- Lines the hole in a lute's wooden head into which a removable ornament plugs.
- Datum: the joint face of the head. The hole's axis leans 10° from square to it, in the plane of the head.
- The ornament's steel dowel is 8 mm in diameter and enters 50 mm. It goes in and out dry, many times.
- An M4 screw from one side crosses the dowel's axis 42 mm in, and locks it.
- The head is 22 mm thick, of teak whose grain crosses the hole at 60°.
- A 50 N knock, 246 mm out from the joint face, must not crush or split the wood.
- Bonded in for life; 200 a year.

Without a lining, the dowel would wear the wood and press on a narrow strip of it. A brass tube gives a smooth bore that doesn't rust, and its outside bonds to the teak.

It is 10 mm outside and 50 mm long. The knock puts about 13.6 Nm at mid-length, so the peak pressure on the wood is 6 x 13,600 / (10 x 50²) = 3.3 MPa. Half the length would bring it to about 12 MPa, which would crush teak across the grain.

The 8.2 mm bore gives the dowel 0.2 mm of play, and a bevel opens the mouth to 9.2 mm to guide it in. On its axis the tube sits 1 mm below the joint face. As the hole leans, its highest edge is only 1 x cos 10° - 5 x sin 10° = 0.1 mm below, so an edge that stands proud once the tube is bonded must be filed flush, or it would hold the joint open. A 4.5 mm hole through one wall, 41 mm from the mouth, passes the locking screw.

The piece is sawn from 10 x 1 mm tube, whose 8 mm bore is reamed to 8.2 mm. Its mouth is countersunk, and the screw's hole is drilled in a jig.

The model, in CadQuery:

```python
"""Socket. Origin in the middle of its mouth, 1 mm below the joint face; z points out of the head."""

import cadquery as cq

SOCKET_D, SOCKET_BORE, SOCKET_MOUTH, SOCKET_L, SOCKET_SUNK = 10, 8.2, 9.2, 50, 1
LOCK_SCREW = (4, 12)
LOCK_AT = 42
CLEAR = {2.2: 2.4, 2.5: 2.7, 3: 3.4, 3.5: 4, 4: 4.5}

lock_hole = (
    cq.Workplane("XZ", origin=(0, 0, SOCKET_SUNK - LOCK_AT))
    .circle(CLEAR[LOCK_SCREW[0]] / 2)
    .extrude(SOCKET_D)
)

socket = (
    cq.Workplane("XY")
    .circle(SOCKET_D / 2)
    .extrude(-SOCKET_L)
    .faces(">Z")
    .workplane()
    .cskHole(SOCKET_BORE, SOCKET_MOUTH, 90)
    .cut(lock_hole)
)

result = socket
```
